Each end of an ion pump's vacuum chamber needs a wall to fill the opening between side walls 296 mm apart and between floor and top plates 197.8 mm apart, all of them 5 mm 304L. Three flat pumping pockets open through it at 104 mm pitch about the middle, each 55 mm wide and 187 mm high outside with 5 mm corners; their undersides lie 5.4 mm above the floor plate, their mouths end flush with the wall's inner face, and a 12 mm wide lug joins that face 36 mm to each side of every pocket's centreline; outside, magnet shelves join the wall 77.2 mm above and below the pockets' mid-height. The wall bears 1 bar from outside, also in a 400 °C bake, with 1e-11 mbar inside; 400 are needed a year.

The wall has to join seven welded neighbours without leaking, so I make it a flat plate, laser cut from the same 5 mm 304L as the chamber. Its outer seams then join equal thicknesses.

The three windows are 55.7 x 187.7 mm, which leaves 0.35 mm at each side of a pocket. In height all 0.7 mm of play lies above: the pocket stands on the window's sill, which sets its level without a shim. The window corners have the pocket's 5 mm radius, so the weld gap stays narrow all round.

That leaves 5.4 mm of plate below the windows and 4.7 mm above, about one thickness. The lands between windows are 48.3 mm wide and the outer ones 16.15 mm, enough for the 12 mm lugs. Air pushes each pocket inward with 55 x 187 x 0.1 = 1,030 N. The pocket's sides stand square to the plate and stiffen the lands that take this load.

The model, in FreeCAD:

```python
"""End wall, laid flat: +Y is up, and the origin is at mid-height, 98.9 above the floor plate."""

import FreeCAD as App
import Part
from FreeCAD import Vector

BOX_H = 207.8
WELD_PLAY = 0.7
BODY_W = 306
WALL = 5
WALL_H, END_WALL_W = BOX_H - 2 * WALL, BODY_W - 2 * WALL
POCKET_W = 55
POCKET_H = 187
POCKET_T = 2.5
POCKETS, POCKET_PITCH = 3, 104  # a row of pockets at each end

part = Part.makeBox(END_WALL_W, WALL_H, WALL, Vector(-END_WALL_W / 2, -WALL_H / 2, 0))

window_w, window_h = POCKET_W + WELD_PLAY, POCKET_H + WELD_PLAY
window = Part.makeBox(
    window_w, window_h, WALL + 2,
    Vector(-window_w / 2, WELD_PLAY / 2 - window_h / 2, -1),  # each pocket stands on its window's sill
)
upright = [e for e in window.Edges if e.BoundBox.ZLength > WALL]
window = window.makeFillet(2 * POCKET_T, upright)

for i in range(POCKETS):
    x = (i - (POCKETS - 1) / 2) * POCKET_PITCH
    part = part.cut(window.translated(Vector(x, 0, 0)))

result = part
Part.show(result)
```
